This part joins a balance's moving coil to two lever arms and shows an optical sensor where the coil stands. Origin: coil axis, top of the coil; z up; sizes in mm.

- Coil: 37.6 outside. Its core, 32 across, stands 1.5 above the coil.
- Arms: outer faces at y ±28.8, top edges at z −2, M3 threads at x ±5, z −7.5.
- Fixed magnet pot: 49 outside, bore 39, lid at z 6.5. Slots 10 wide toward +y, −y and −x are open above z −4.
- Light beam: along y at x −31.5, z −12, between faces at y 1.25 and 6.25. It needs a 1.5 hole in an opaque screen.
- Travel 0.7 up and down; keep 0.5 clear everywhere.
- Force 2.4 N; low mass; non-magnetic.
- 2,000 a year.

One bent sheet can reach coil, arms and beam without joints that might creep. I take 1.5 mm aluminium 5052-H32, light, non-magnetic and soft enough to bend at a radius of one thickness. It is laser cut, then both ears and the vane are bent down.

A ring of 37.6 mm with a 32.2 mm hole lies on the coil and fits over its core. Two necks 6 mm wide leave through the side slots with 2 mm of air on each side. Outside the pot they widen to ears of 18 mm, which lie on the arms' outer faces. Their 3.2 mm holes let the coil be centred a little before the screws are tightened.

A tail 3 mm wide leaves through the third slot and carries the vane, 5 mm wide, with the 1.5 mm aperture. The vane hangs midway between the sensor's faces, with 1.75 mm on either side.

CAD program (build123d, mm):

```python
"""Coil carrier. Its origin is the middle of the coil's top."""

from build123d import *

CELL_W = 50
SHELF_Z = 46
ARM_T = 3
ARM_Z = 59.5
ARM_GAP = 0.8
POT_FLOOR = 5
MAGNET_H = 7
POLE_H = 8
COIL_BORE = 32
COIL_D = 37.6
COIL_H = 10
CARRIER_T, CARRIER_NECK, CARRIER_EAR, CARRIER_SCREW, EAR_HOLE, EAR_ROOT = 1.5, 6, 18, 5, 3.2, 2.5
TAIL_W, VANE_W, VANE_R, APERTURE = 3, 5, 31.5, 1.5
BEAM_Z = 55
SIDES = (-1, 1)
UP = (0, 0, 1)
DOWN = (0, 0, -1)
BACK = (0, 1, 0)
ARM_Y = CELL_W / 2 + ARM_GAP
COIL_Z = SHELF_Z + POT_FLOOR + MAGNET_H + (POLE_H - COIL_H) / 2
VANE_Y = TAIL_W / 2 + 1.5 * CARRIER_T
EAR_Y = ARM_Y + ARM_T


def drill(points, way, d, depth):
    with Locations(*[seat(p, way) for p in points]):
        Cylinder(d / 2, depth, align=ON_END, mode=Mode.SUBTRACT)


def seat(point, way=UP):
    return Plane(point, z_dir=way).location


ON_END = (Align.CENTER, Align.CENTER, Align.MIN)


def bend(start, way, turn, width, thickness, flange):
    """A right-angle bend of inner radius one thickness, and its flange. start: the middle of the sheet's edge, on the inner face."""
    t = thickness
    with BuildSketch(Plane(start, way, Vector(way).cross(Vector(turn)))) as section:
        with Locations((0, t)):
            Circle(2 * t)
            Circle(t, mode=Mode.SUBTRACT)
            Rectangle(2 * t, 2 * t, align=(Align.MIN, Align.MAX), mode=Mode.INTERSECT)
        with Locations((t, t)):
            Rectangle(t, flange - t, align=Align.MIN)
    extrude(section.sketch, width / 2, both=True)


CARRIER_Z = COIL_Z + COIL_H
BEAM_DROP = CARRIER_Z - BEAM_Z
EAR_H, VANE_H = CARRIER_Z - ARM_Z + 5, BEAM_DROP + 3


def carrier_plan():
    reach = EAR_Y - CARRIER_T
    with BuildSketch() as plan:
        Circle(COIL_D / 2)
        Rectangle(CARRIER_NECK, 2 * reach)
        Rectangle(VANE_R + VANE_W / 2, TAIL_W, align=(Align.MAX, Align.CENTER))
        with Locations(*[(0, s * (reach - EAR_ROOT / 2)) for s in SIDES]):
            Rectangle(CARRIER_EAR, EAR_ROOT)
        Circle(COIL_BORE / 2 + 0.1, mode=Mode.SUBTRACT)
    return plan.sketch


with BuildPart() as carrier:
    extrude(carrier_plan(), CARRIER_T)
    for s in SIDES:
        bend((0, s * (EAR_Y - CARRIER_T), 0), (0, s, 0), DOWN, CARRIER_EAR, CARRIER_T, EAR_H)
    bend((-VANE_R, TAIL_W / 2, 0), BACK, DOWN, VANE_W, CARRIER_T, VANE_H)
    drill([(-VANE_R, 0, -BEAM_DROP)], BACK, APERTURE, 2 * VANE_Y)
    drill([(s * CARRIER_SCREW, -CELL_W, ARM_Z - CARRIER_Z) for s in SIDES], BACK, EAR_HOLE, 2 * CELL_W)

result = carrier.part
```
